Where the lead leaves a servo's case, we need something that seals it and takes the tugs. Datum: y=0 on the outer wall, y positive outward, z=0 at the case joint.

The wall is 1.2 mm thick. It has a notch open at the joint, 6.4 mm wide and 3.2 high, with sides leaning in at 85° and rounded upper corners. A flat cover closes it from below at z=0; the cover's seal ring, 0.6 mm thick in a groove 0.45 deep, crosses under the notch within the wall's thickness and stands 0.15 proud. The lead is flat, three cores of 1.35 mm side by side, centred at z=1.6. Its bare end gets pushed through from outside before the wires are soldered; the plug is already on the other end. Outside there is oily exhaust, constant vibration and a lead that bends every way. 20,000 a year.

Oil decides the material: nitrile rubber, press-moulded.

The neck copies the notch but is 0.15 mm larger all round, so closing the cover squeezes it against wall, cover and seal ring. Inside the wall a flange 1.8 mm thick and 8.0 wide keeps a tug from pulling it out. Outside, a nose 2.6 mm long starts 8.0 wide and tapers to 6.4, so the lead bends over rubber and not over the notch's edge. Between them the two shoulders trap the wall.

The way through follows the lead: three round lobes of 1.25 mm, 0.1 smaller than the cores, joined by a 0.6 mm slot. A plain oval would leave gaps between the cores for oil to follow. A tight way is hard to thread, so each lobe opens into a funnel, 1.8 mm across and 0.8 deep, on the outside where the bare end goes in.

The flange holds the grommet, but friction alone wouldn't hold the lead in it. Lobes stretched by 8% press at about 0.2 MPa; over some 50 mm² of lead, with a friction of 0.5, that makes 5 N, and the squeezed neck adds about 4 N. A hand pulls several times harder, oil lessens the grip, and the rest of the tug would land on the solder joints. So the lead is bonded into the way, over its 4.9 mm of grip, with flexible cyanoacrylate before the wires are soldered: even at 1 MPa that holds 50 N. The flange must then bear the tug too. If it were 0.9 mm thick, 40 N on the 10 mm² where it meets the neck would be 4 MPa, enough to fold soft rubber through the notch. At 1.8 mm it has 20 mm² there, which halves that to 2 MPa, and a 40 N pull on the first mouldings must show that it stays in. At that thickness the flange reaches 0.8 mm over the end of the control board, only 0.1 mm above it, so the board's designer is asked to keep parts off that strip, 8 mm wide.

CAD program (FreeCAD, mm):

```python
"""Grommet. Along y, with the case's outer wall at y = 0 and the lower seam at z = 0."""

import math

import FreeCAD as App
import Part
from FreeCAD import Vector

WALL = 1.2
LOWER_SEAM = 3.0
CORE_D = 1.35
LEAD_Z = 4.6
GROMMET_W, GROMMET_H, GROMMET_RIM, GROMMET_FLANGE_T, GROMMET_NOSE_L = 6.4, 3.2, 0.8, 1.8, 2.6  # the flange bears the tugs on the lead
NECK_SQUEEZE, GRIP_D, LEAD_WEB = 0.15, 1.25, 0.6  # the neck is larger than its notch and the way smaller than the cores
FUNNEL_D, FUNNEL_L = 1.8, 0.8


def joined_arcs(arcs):
    """A closed wire of three-point arcs, each joined to the next by a straight line."""
    edges = []
    for i, arc in enumerate(arcs):
        edges.append(Part.Arc(*arc).toShape())
        edges.append(Part.LineSegment(arc[2], arcs[(i + 1) % len(arcs)][0]).toShape())
    return Part.Wire(edges)


def rounded_rectangle(width, height, radius, y, z):
    """An upright rounded rectangle at y, centred on x = 0, with its low side at z."""
    right, low, high = width / 2 - radius, z + radius, z + height - radius
    arcs = []
    for cx, cz, start in ((right, high, 0), (-right, high, 90), (-right, low, 180), (right, low, 270)):
        angles = [math.radians(start + turn) for turn in (0, 45, 90)]
        arcs.append([Vector(cx + radius * math.cos(a), y, cz + radius * math.sin(a)) for a in angles])
    return joined_arcs(arcs)


def grommet_notch(y, grown=0.0):
    """The notch in the end wall, open toward the lower seam."""
    width, height, radius = GROMMET_W + 2 * grown, GROMMET_H + 2 * grown, 0.8 + grown
    slope = math.radians(85)
    low = LOWER_SEAM - grown
    high = low + height
    top_x = width / 2 - height / math.tan(slope)
    setback = radius * math.tan(slope / 2)
    middle = math.pi / 2 - slope / 2  # direction of the middle of the right corner's arc

    side = (top_x + setback * math.cos(slope), high - setback * math.sin(slope))
    mid = (top_x - setback + radius * math.cos(middle), high - radius + radius * math.sin(middle))
    top = (top_x - setback, high)
    right = [Vector(x, y, z) for x, z in (side, mid, top)]
    left = [Vector(-x, y, z) for x, z in (top, mid, side)]
    low_left, low_right = Vector(-width / 2, y, low), Vector(width / 2, y, low)
    edges = [
        Part.LineSegment(low_left, low_right),
        Part.LineSegment(low_right, right[0]),
        Part.Arc(*right),
        Part.LineSegment(right[2], left[0]),
        Part.Arc(*left),
        Part.LineSegment(left[2], low_left),
    ]
    return Part.Face(Part.Wire([e.toShape() for e in edges]))


def lead_way():
    """The grommet's way for the flat lead, which is bonded into it: three cores and their webs."""
    r, h = GRIP_D / 2, LEAD_WEB / 2
    dx = math.sqrt(r**2 - h**2)  # from a core's centre to where its web begins
    arcs = [
        ((CORE_D - dx, -h), (CORE_D + r, 0), (CORE_D - dx, h)),
        ((dx, h), (0, r), (-dx, h)),
        ((-CORE_D + dx, h), (-CORE_D - r, 0), (-CORE_D + dx, -h)),
        ((-dx, -h), (0, -r), (dx, -h)),
    ]
    z0 = LEAD_Z - LOWER_SEAM
    return Part.Face(joined_arcs([[Vector(x, 0, z0 + z) for x, z in arc] for arc in arcs]))


def lead_funnel():
    """The mouth of the grommet's way, into which the lead's bare end is pushed."""
    left = Part.makeCone(FUNNEL_D / 2, GRIP_D / 2 - 0.05, FUNNEL_L)
    left.rotate(Vector(0, 0, 0), Vector(1, 0, 0), 90)
    left.translate(Vector(-CORE_D, GROMMET_NOSE_L, LEAD_Z - LOWER_SEAM))
    middle = left.translated(Vector(CORE_D, 0, 0))
    right = left.translated(Vector(2 * CORE_D, 0, 0))
    return left.multiFuse([middle, right])


neck_l = WALL + 0.1
neck = grommet_notch(0, NECK_SQUEEZE).translated(Vector(0, 0, -LOWER_SEAM)).extrude(Vector(0, -neck_l, 0))

flange = Part.Face(
    rounded_rectangle(GROMMET_W + 2 * GROMMET_RIM, GROMMET_H + GROMMET_RIM, 0.6, -neck_l, 0.1)
).extrude(Vector(0, -GROMMET_FLANGE_T, 0))

lead_z = LEAD_Z - LOWER_SEAM
rim_h = GROMMET_H + 2 * GROMMET_RIM
tip_h = GROMMET_H + 0.2
nose = Part.makeLoft(
    [
        rounded_rectangle(GROMMET_W + 2 * GROMMET_RIM, rim_h, 1.2, 0, lead_z - rim_h / 2),
        rounded_rectangle(GROMMET_W, tip_h, 1.2, GROMMET_NOSE_L, lead_z - tip_h / 2),
    ],
    True,
)

grommet = neck.multiFuse([flange, nose]).removeSplitter()
way = lead_way().translated(Vector(0, -2 * GROMMET_NOSE_L, 0)).extrude(Vector(0, 4 * GROMMET_NOSE_L, 0))
grommet = grommet.cut(way).cut(lead_funnel())

result = grommet
Part.show(result)
```
